Design the anticlockwise propeller, seen from above, of a toy quadcopter. Two of its four rotors use it, so we need 200,000 a year; the other two turn the opposite way, and an owner must be able to tell them apart. The frame has one moulded pip under the arm of each anticlockwise rotor, and two under each of the others.

It should lift 55 g at 6,200 rpm on no more than 6.6 mN m. The datum is the top end of the 2 mm steel shaft. A flat, 0.6 mm from the axis, runs down the first 1.8 mm. A 1.1 mm cross hole, square to that flat, lies 2.8 mm down and takes a 1 mm self-tapping screw, 5 mm long. The fixed bearing ends 7 mm down, and a fixed cap with a 7 mm hole reaches up to 5.3 mm below the shaft's end.

At blade height the guards stand 69 mm from the axis at their nearest. Blades will hit walls, furniture and fingers, and owners fit spares at home.

Spares fitted at home must go on right the first time. The hub's bore is D-shaped near its end and seats on the top of the shaft, which brings its 0.8 mm screw holes into line with the cross hole. The screw passes through the shaft and bites in the plastic on both sides.

Two blades sweep 132 mm, which leaves 3 mm to the guards. They are widest, about 18 mm, a third of the way out, and narrow toward a round tip. The twist falls from about 18° there to 11° near the tip, because the tip moves faster. Whether they reach 55 g on 6.6 mN m is to be tested.

Injection-moulded polypropylene bends in a crash, and blunt edges 0.7 mm thick are kinder to fingers. The blades thin from 1.4 mm at the hub to 0.85 mm. The hub, at most 5.6 mm across, turns freely in the cap's hole. One pip under each blade marks the anticlockwise hand.

The part in CadQuery (millimetres):

```python
"""Propeller CCW. The hub is pushed on until it seats on the shaft's end; then the holes are in line.
Heights are from the ground under the aircraft: the shaft's top end, the brief's datum, is at z = 96.8."""

import math
import cadquery as cq

DRAFT = 1.0
PIP = 1.2
BLADE_PIPS = (8, 11)
WHEEL_Z = 59.3
SHAFT_D = 2
SHAFT_L = 37.5
SHAFT_FLAT, FLAT_L, HUB_PLAY = 0.6, 1.8, 0.1        # from the axis to the flat on the shaft's end
HUB_Z, HUB_TOP, HUB_D, HUB_SCREW_Z, HUB_SCREW = 90, 105.2, 5.6, 94, 1
BLADE = [(0, 4.8, -4.8, 103.5, 103.5, 1.4), (6, 5.5, -6.3, 104.2, 102, 1.3), (12, 6.3, -9, 104.5, 99.9, 1.1), (18, 6.8, -10.8, 104.6, 98.9, 1),
         (24, 7, -10.7, 104.7, 99.1, 0.95), (30, 7, -9.9, 104.7, 99.8, 0.9), (36, 6.9, -9, 104.7, 100.5, 0.9), (42, 6.8, -8.1, 104.7, 101.1, 0.85),
         (48, 6.6, -7.3, 104.7, 101.6, 0.85), (54, 6.4, -6.5, 104.7, 102.1, 0.85), (60, 6.1, -5.7, 104.7, 102.5, 0.85), (66, 5.8, -4.9, 104.7, 102.9, 0.85)]
TIP_AT, TIP_R = (55.4, -3.6), 10.4
HUB_SCREW_SEAT = 2.4
BLADE_EDGE, CAMBER = 0.7, 0.07


def tan(degrees):
    return math.tan(math.radians(degrees))


def turned(profile):
    """A body of revolution about an upright axis, from (radius, height) corners."""
    return cq.Workplane("XZ").polyline(profile).close().revolve(360, (0, 0, 0), (0, 1, 0))


def pin(d, tip, root, draft=DRAFT):
    """An upright boss or core pin: d across at the height tip, widening toward root."""
    return turned([(0, tip), (d / 2, tip), (d / 2 + abs(root - tip) * tan(draft), root), (0, root)])


def rod(d, y0, y1, z):
    """A cylinder along y."""
    return cq.Workplane("XZ", origin=(0, y0, z)).circle(d / 2).extrude(y0 - y1)


def blade_section(r, lead, trail, lead_z, trail_z, thick):
    """A cambered plate with blunt edges."""
    y, z, e = (lead + trail) / 2, (lead_z + trail_z) / 2 + CAMBER * (lead - trail), BLADE_EDGE / 2
    return (
        cq.Workplane("YZ", origin=(r, 0, 0))
        .moveTo(lead, lead_z + e)
        .threePointArc((y, z + thick / 2), (trail, trail_z + e))
        .lineTo(trail, trail_z - e)
        .threePointArc((y, z - thick / 2), (lead, lead_z - e))
        .close()
        .val()
    )


def hub_screw_hole(length=4):
    return rod(HUB_SCREW + 1.4, HUB_SCREW_SEAT, length, HUB_SCREW_Z).union(
        rod(0.8 * HUB_SCREW, -HUB_D / 2 - 0.5, HUB_SCREW_SEAT + 1, HUB_SCREW_Z))


def blade():
    return cq.Workplane(obj=cq.Solid.makeLoft([blade_section(*row) for row in BLADE]))


def blade_pip(r):
    return pin(PIP, 102.5, 103.6, 10).translate((r, 0, 0))


r, bore, end = HUB_D / 2, (SHAFT_D + HUB_PLAY) / 2, WHEEL_Z + SHAFT_L

outline = (
    cq.Workplane("XY", origin=(TIP_AT[0], TIP_AT[1], HUB_Z))
    .circle(TIP_R)
    .extrude(20)
    .moveTo(-TIP_AT[0], 0)
    .rect(2 * TIP_AT[0], 3 * TIP_R)
    .extrude(20)
)
wing = blade().union(blade_pip(BLADE_PIPS[0])).intersect(outline)

flat = SHAFT_FLAT + HUB_PLAY / 2
seat = turned(
    [(0, HUB_Z), (bore + 0.3, HUB_Z), (bore, HUB_Z + 0.4), (bore, end), (0.5, end), (0.5, end + 1), (0.9, end + 1.5), (1, 107), (0, 107)]
).cut(
    cq.Workplane("YZ")
    .polyline([(flat, end + 0.2), (flat, end - FLAT_L + 0.5), (flat + 0.5, end - FLAT_L + 0.1), (flat + 0.5, end + 0.2)])
    .close()
    .extrude(SHAFT_D, both=True)
)

propeller = (
    turned([(0, HUB_Z), (r - 0.2, HUB_Z), (r, HUB_TOP - 1), (r - 0.6, HUB_TOP), (0, HUB_TOP)])
    .union(wing)
    .union(wing.rotate((0, 0, 0), (0, 0, 1), 180))
    .cut(seat)
    .cut(hub_screw_hole())
)

result = propeller
```
